A 14 mm wire harness runs up the middle of a hollow reducer whose inner shaft spins at up to 5,700 rpm. Please design the guard that keeps the two apart.

Measure from the end face of the reducer's case, downward along the axis. The case has a centring bore of 43 H7 in that face, at least 2 mm deep, and three M3 threads equally spaced on a 52 mm circle. The face is 89 mm across. The spinning bore is 29 mm and starts 2.5 mm down. It continues through a pulley to 69 mm, and the pulley's turning screw heads end at 72 mm. Below that the space is open down to 74.5 mm, where a motor plate begins; its bent tongue, the harness's lower anchor, stands 9 mm from the axis.

The case turns ±170° against the harness's lower anchor, so the wires twist and rub inside the guard. They may also push sideways on its free end. 1,500 a year, greased surroundings.

The guard sits inside a spinning 29 mm bore, must not touch it, and has to leave the harness as much room as it can. It is a tube on a flange, turned from 6061-T6.

The tube is 28 mm outside and 25 mm inside, so it clears the shaft by 0.5 mm all round. It ends 73 mm below the case face, 1 mm past the last turning screw head. With so small a gap it must be centred well: a 2 mm long spigot fits the 43 mm bore with 0.03 mm of clearance, and the screws only clamp.

A sideways push of 300 N at the tip bends the 1.5 mm wall by about 0.05 mm, not counting the flange. The flange is 60 mm across and 2 mm thick, enough to carry the three screws.

The wires rub here for life. The edges of the bore are chamfered 0.3 mm, and the piece is tumbled smooth and hard anodised. A hard coat 0.04 mm thick adds 0.04 mm to the spigot's diameter, more than its clearance, so the spigot is turned to 42.93 mm and reaches 42.97 mm with the coat.

The part in build123d (millimetres):

```python
"""J1 sleeve. z = 0 is the flange's outer face and z runs down the tube, so the case face lies on z = 2."""

import math
from collections import namedtuple
from build123d import *

Flat = namedtuple("Flat", "name side level top corners")
Pocket = namedtuple("Pocket", "name side level top outline")
Bore = namedtuple("Bore", "name side level top d at lead", defaults=((0, 0), 0))
Groove = namedtuple("Groove", "name side level top at radius width angles")
Drilled = namedtuple("Drilled", "name side level points d depth head top sink", defaults=(0, None, 0))
Tapped = namedtuple("Tapped", "name side level points d depth")


def polar(d, angles, at=(0, 0)):
    """Points on a circle of diameter d."""
    return [(at[0] + d / 2 * math.cos(math.radians(a)), at[1] + d / 2 * math.sin(math.radians(a))) for a in angles]


def spaced(count, first=0):
    return tuple(first + 360 * k / count for k in range(count))


def oblong(u0, v0, u1, v1, r):
    return [(u0, v0, r), (u1, v0, r), (u1, v1, r), (u0, v1, r)]


PITCH = {2: 0.4, 2.5: 0.45, 3: 0.5, 4: 0.7, 5: 0.8, 8: 1.25}
CLEAR = {2: 2.4, 2.5: 2.9, 3: 3.4, 4: 4.5, 5: 5.5, 8: 9}  # ISO 273, medium
DRILL_POINT = 140
TAP_RUNOUT = 3  # pitches drilled past a thread
SLIP = 0.03  # clearance of a turned pilot
Gear = namedtuple("Gear", "hub_d hub_pcd hub_angles screw od pcd angles front back body_d length mesh_d lid shaft_d bore shaft_from shaft_to")
SIDE_FREE = (20, 60, 120, 160, 200, 240, 300, 340)
GEAR_1 = Gear(85, 77, spaced(12, 15), 4, 110, 102, spaced(12, 15), 12, 21, 90, 41, 63.5, 3, 42, 29, -16, 38.5)
GEAR_2 = Gear(85, 77, spaced(12, 15), 4, 110, 102, spaced(12, 15), 12, 21, 90, 29, 63.5, 3, 24, 0, 4, 26)
GEAR_4 = Gear(60, 54, SIDE_FREE, 3, 80, 74, SIDE_FREE, 13, 20, 64, 32, 43.2, 3, 28, 19, -22, 29.5)
GEAR_6 = Gear(38, 30, (75, 105, 165, 195, 255, 285), 3, 64, 57, (15, 45, 135, 165, 195, 225, 315, 345), 8, 13.5, 47, 25, 35.6, 9, 14, 0, 16, 26.5)
MOUTH = {GEAR_1: 43, GEAR_2: 62, GEAR_4: 29, GEAR_6: 37}  # H7 in the case's back, for the spigot of a cable sleeve or a motor adapter
SPIGOT = 2
J1_SLEEVE_SCREWS = polar(52, spaced(3))
SLEEVE_FLANGE = 2
J1_SLEEVE = (60, 73, 25)
SIDES = {"+X": (1, 0, 0), "-X": (-1, 0, 0), "+Y": (0, 1, 0), "-Y": (0, -1, 0), "+Z": (0, 0, 1), "-Z": (0, 0, -1)}


def point(side, level, p):
    xyz = list(p[:2])
    xyz.insert("XYZ".index(side[-1]), level)
    return Vector(*xyz)


def spot(side, level, p=(0, 0)):
    """A place on a face, with its z axis pointing out of that side."""
    return Plane(point(side, level, p), x_dir=(0, 1, 0) if side[1] == "X" else (1, 0, 0), z_dir=SIDES[side]).location


def spots(side, level, points):
    return [spot(side, level, p) for p in points]


def corners_of(outline):
    """For each corner of an outline: where its arc starts, its middle, its end and its centre."""
    found = []
    for before, corner, after in zip(outline[-1:] + outline[:-1], outline, outline[1:] + outline[:1]):
        p, r = Vector(*corner[:2]), corner[2]
        a, b = (Vector(*before[:2]) - p).normalized(), (Vector(*after[:2]) - p).normalized()
        half, inward = math.acos(a.dot(b)) / 2, (a + b).normalized()
        found.append([tuple(v)[:2] for v in (p + a * r / math.tan(half), p + inward * (r / math.sin(half) - r), p + b * r / math.tan(half), p + inward * r / math.sin(half))])
    return found


def wire(axis, level, outline):
    corners, edges = [[point(axis, level, p) for p in c] for c in corners_of(outline)], []
    for (start, middle, end, _), following in zip(corners, corners[1:] + corners[:1]):
        if (end - start).length > 1e-6:
            edges.append(Edge.make_three_point_arc(start, middle, end))
        if (following[0] - end).length > 1e-6:
            edges.append(Edge.make_line(end, following[0]))
    return Wire(edges)


def grown(outline, by):
    """An anticlockwise outline moved outward."""
    out = []
    for before, corner, after in zip(outline[-1:] + outline[:-1], outline, outline[1:] + outline[:1]):
        p = Vector(*corner[:2])
        a, b = (p - Vector(*before[:2])).normalized(), (Vector(*after[:2]) - p).normalized()
        p += Vector(a.Y + b.Y, -a.X - b.X) * by / (1 + a.dot(b))
        out.append((p.X, p.Y, corner[2] and corner[2] + by * math.copysign(1, a.cross(b).Z)))
    return out


def prism(axis, start, end, outline, draft=0):
    """An outline drawn from start to end along an axis, widening by the draft angle."""
    if draft:
        return Solid.make_loft([wire(axis, start, outline), wire(axis, end, grown(outline, abs(end - start) * math.tan(math.radians(draft))))], True)
    return Solid.extrude(Face(wire(axis, start, outline)), point(axis, end - start, (0, 0)))


def lathed(profile):
    """A solid of revolution about z from corners (diameter, z)."""
    return Solid.revolve(Face(Wire.make_polygon([(d / 2, 0, z) for d, z in profile])), 360, Axis.Z)


def tap_drill(d):
    return round(d - PITCH[d] + 1e-6, 2)


def cutters(f):
    """The solids that a machined feature takes away."""
    if isinstance(f, Flat):
        return [prism(f.side, f.level, f.top, oblong(*f.corners, 0))]
    if isinstance(f, Pocket):
        return [prism(f.side, f.level, f.top, f.outline)]
    if isinstance(f, Bore):
        h = abs(f.top - f.level)
        mouth = [(f.d, h - f.lead), (f.d + 2 * f.lead, h)] if f.lead else [(f.d, h)]
        return [spot(f.side, f.level, f.at) * lathed([(0, 0), (f.d, 0), *mouth, (0, h)])]
    if isinstance(f, Groove):
        spine = polar(2 * f.radius, (f.angles[0], sum(f.angles) / 2, f.angles[1]), f.at)
        return [Solid.extrude(Face(bean(f.level, spine, f.width / 2, f.side)), point(f.side, f.top - f.level, (0, 0)))]
    cone = 0.5 / math.tan(math.radians(DRILL_POINT / 2))
    if isinstance(f, Drilled):
        h = abs(f.top - f.level) if f.head else 0
        mouth = [(0, h), (f.head, h), (f.head, 0), (f.d, 0)] if f.head else [(0, 0), (f.sink, 0), (f.d, (f.d - f.sink) / 2)] if f.sink else [(0, 0), (f.d, 0)]
        profile = [*mouth, (f.d, -f.depth), (0, -f.depth - cone * f.d)]
    else:
        core, deep = (tap_drill(f.d), f.depth + TAP_RUNOUT * PITCH[f.d]) if isinstance(f, Tapped) else (round(f.d - 0.2, 1), f.depth + 1)
        profile = [(0, 0), (f.d, 0), (f.d, -f.depth), (core, -f.depth), (core, -deep), (0, -deep - cone * core)]
    return [place * lathed(profile) for place in spots(f.side, f.level, f.points)]


def machine(*features):
    """Takes machined features off the part that is being built."""
    for feature in features:
        add(cutters(feature), mode=Mode.SUBTRACT, clean=False)


def bean(level, spine, r, axis="Y"):
    """A curved slot of half width r at that level, along the arc through three points."""
    arc = Edge.make_three_point_arc(*(point(axis, level, p) for p in spine))
    left, right = ([arc @ t + (arc % t).cross(point(axis, way * r, (0, 0))) for t in (0, 0.5, 1)] for way in (1, -1))
    return Wire([Edge.make_three_point_arc(*left), Edge.make_three_point_arc(left[2], arc @ 1 + (arc % 1) * r, right[2]),
                 Edge.make_three_point_arc(*right[::-1]), Edge.make_three_point_arc(right[0], arc @ 0 - (arc % 0) * r, left[0])])


def chamfered(steps, inward):
    """Corners of a stepped surface (diameter, from z, to z), with a lead-in on each proud edge."""
    way, out = (1 if inward else -1), []
    for k, (d, z0, z1) in enumerate(steps):
        proud = [not 0 <= i < len(steps) or (steps[i][0] - d) * way > 0 for i in (k - 1, k + 1)]
        out += [(d + way * 0.6, z0), (d, z0 + 0.3)] if proud[0] else [(d, z0)]
        out += [(d, z1 - 0.3), (d + way * 0.6, z1)] if proud[1] else [(d, z1)]
    return out


def turned_piece(outside, bore, cuts):
    with BuildPart() as piece:
        with BuildSketch(Plane.XZ):
            Polygon(*[(d / 2, z) for d, z in chamfered(outside, False) + chamfered(bore, True)[::-1]], align=None)
        revolve(axis=Axis.Z)
        machine(*cuts)
    return piece.part


def sleeve_sizes(gear, flange_d, length, bore, screws):
    """A spigot centres it in the gear's case; it takes over 300 N at the tip to close the gap to the spinning shaft."""
    root, end = SLEEVE_FLANGE + SPIGOT, SLEEVE_FLANGE + length
    return ([(flange_d, 0, SLEEVE_FLANGE), (MOUTH[gear] - SLIP, SLEEVE_FLANGE, root), (gear.bore - 1, root, end)], [(bore, 0, end)],
            [Drilled("screw holes", "-Z", 0, [(x, -y) for x, y in screws], CLEAR[3], SLEEVE_FLANGE + 1)])


J1_SLEEVE_SIZES = sleeve_sizes(GEAR_1, *J1_SLEEVE, J1_SLEEVE_SCREWS)

result = turned_piece(*J1_SLEEVE_SIZES)
```
